- Joins a landing leg to the underside of a drone's frame at the rear left corner. The same piece, turned half round, serves the front right.
- Datum: where the leg's axis meets the frame's flat underside. Facing aft, outboard is to the left.
- The frame has three M5 screw places: 8.1 mm inboard and 70.7 forward; 8.1 inboard and 34.7 forward; 24.9 inboard and 34.5 aft.
- The leg is a 25 mm tube. For each 100 mm down it runs 14.8 mm outboard and 36.8 mm aft. Its end stops 6.9 mm from the datum, along the axis.
- The leg has a 4.5 mm cross hole 21 mm from its end. The hole runs athwart, its outboard end 8.4 degrees high.
- Worst landing: 472 N upward on one foot, which is 37 N m at the datum.
- Pesticide and mud. 20,000 a year.

A leg at a compound angle under a flat face would need awkward milling from solid. A die casting has the angle built in; drilling and boring finish it, and 20,000 a year pay for the die. The alloy is A380.

A 4 mm flange spreads over the three M5 holes. From it a 30 mm socket follows the leg for 34 mm. It is bored 25.2 mm, a slide fit, and one M4 bolt through the leg's cross hole keeps the leg in and takes its push on landing. The cast core widens toward the mouth by its draft, and is 24.7 mm there, so that boring cleans up the full length and the leg can rock by only 0.3 degrees. A core 1.6 mm thicker would open the socket to 26.3 mm at the mouth: the bore would be 25.2 mm only along the leg's first 8.6 mm, and the leg could rock by 1.2 degrees.

At the root the socket's ring has a section modulus of at least 1,330 mm³, so 37 N m gives at most 28 MPa. The foot stands 62 mm outboard of the datum and 47 mm aft, so 22 N m act fore and aft and 29 N m athwart. Webs about 2.8 mm thick, fore and aft in the leg's plane, carry the first share out into the flange. The athwart share goes from the ring straight into the flange. If the socket tips about the ring's outboard side and the aft screw alone holds it, that screw pulls 530 N, 27 mm from the ring. Across 48 mm of 4 mm flange that gives about 110 MPa, below A380's yield of about 160 MPa.

The bore runs out through the flange's top. The leg's end stays below the frame, so it never takes the place of the flange as the seat.

The part in CadQuery (millimetres):

```python
"""Leg socket left, in the drone's axes: x to the right when facing aft, y aft, z up from the ground.

The brief's datum lies at (-168.1, 170.7, 440)."""

from math import cos, radians, sin, tan
import cadquery as cq

SIDE_ROTOR, SWEEP, SIDE_ARM = (836, 434), 16, 640  # rotor place, arm angle, hinge to rotor
CLEAR = {2: 2.4, 3: 3.4, 4: 4.5, 5: 5.5, 6: 6.6}
FORK_L = 95
FLOOR_Z = 440
BEAM_X = 160
BEAM_BOLTS = (100, 136)
SADDLE_PITCH = 28
SADDLE_SPAN = 58
SADDLE_L = 40
SKID_X, SKID_Z, SPLAY, RAKE = 230, 21, 8.4, 20
LEG_D = 25
LEG_START = 178
LEG_STUB = 54
LEG_BEND = 65
LEG_L = 351
LEG_BOLT, LEG_SOCKET_D, LEG_SOCKET_L, LEG_FLANGE, LEG_PLAY = 21, 30, 34, 4, 0.2
LEG_SOCKET_PLAN = [(146, 90), (174, 90), (190, 150), (190, 196), (152, 217), (135, 211), (143, 180)]


def leg_frame(sx, sy):
    """x runs along the skid toward this leg, y up in the leg's plane."""
    along, up = cq.Vector(0, sy, 0), cq.Vector(-sx * sin(radians(SPLAY)), 0, cos(radians(SPLAY)))
    return cq.Location(cq.Plane((sx * SKID_X, 0, SKID_Z), along, along.cross(up)))


LEG_TOP = cq.Location((LEG_START + LEG_STUB, LEG_BEND, 0), (0, 0, 1), RAKE) * cq.Location((LEG_BEND, LEG_L, 0))

SADDLE_HOLE = cq.Location((*SIDE_ROTOR, 0), (0, 0, 1), SWEEP) * cq.Location(
    (SADDLE_L / 2 - SIDE_ARM - FORK_L - SADDLE_PITCH / 2, -SADDLE_SPAN / 2, 0)
)
LEG_SOCKET_BOLTS = [(BEAM_X, y) for y in BEAM_BOLTS] + [SADDLE_HOLE.toTuple()[0][:2]]

sx = -1

top = cq.Plane(leg_frame(sx, 1) * LEG_TOP)
leg = cq.Plane(top.origin, top.zDir, top.yDir * -1)  # z runs down the leg
section = cq.Plane(leg.origin, leg.xDir, leg.yDir * -1)  # x is the radius, y runs down the leg

# socket around the leg
root = LEG_SOCKET_D / 2 + (LEG_SOCKET_L + 20) * tan(radians(1))
sleeve = (
    cq.Workplane(section)
    .polyline([(0, -20), (root, -20), (LEG_SOCKET_D / 2, LEG_SOCKET_L), (0, LEG_SOCKET_L)])
    .close()
    .revolve(360, (0, 0), (0, 1))
)

# ribs, sloping from the flange to the mouth
envelope = (
    cq.Workplane(section)
    .polyline([
        (0, -30),
        (58, -30),
        (LEG_SOCKET_D / 2 + 1, LEG_SOCKET_L - 6),
        (LEG_SOCKET_D / 2 + 1, LEG_SOCKET_L),
        (0, LEG_SOCKET_L),
    ])
    .close()
    .revolve(360, (0, 0), (0, 1))
)
ribs = (
    cq.Workplane(leg)
    .workplane(offset=-30)
    .rect(3.6, 2 * LEG_SOCKET_L + 20)
    .extrude(LEG_SOCKET_L - 4 + 30, taper=0.8)
    .intersect(envelope)
)

# flange under the floor, its sides parallel to the leg
corners = cq.Wire.makePolygon([cq.Vector(sx * x, y, 0) for x, y in LEG_SOCKET_PLAN[::-1]], close=True)
plan = corners.fillet2D(8, corners.Vertices())
floor = cq.Vector(0, 0, FLOOR_Z)
flange = cq.Solid.makeLoft([
    plan.moved(cq.Location(floor)),
    plan.offset2D(-0.15)[0].moved(cq.Location(floor + leg.zDir * (LEG_FLANGE / -leg.zDir.z))),
])

above_floor = cq.Workplane("XY", origin=(leg.origin.x, leg.origin.y, FLOOR_Z)).box(
    300, 300, 100, centered=(True, True, False)
)
socket = sleeve.union(ribs).union(cq.Workplane(obj=flange)).cut(above_floor)

# leg bore, leg bolt and floor bolts
bore = cq.Workplane(leg).workplane(offset=-20).circle((LEG_D + LEG_PLAY) / 2).extrude(LEG_SOCKET_L + 20)
leg_bolt = cq.Workplane(top).center(0, -LEG_BOLT).circle(CLEAR[4] / 2).extrude(LEG_D, both=True)
floor_bolts = (
    cq.Workplane("XY", origin=(0, 0, FLOOR_Z - LEG_FLANGE))
    .pushPoints([(sx * x, y) for x, y in LEG_SOCKET_BOLTS])
    .circle(CLEAR[5] / 2)
    .extrude(LEG_FLANGE)
)

result = socket.cut(bore).cut(leg_bolt).cut(floor_bolts)
```
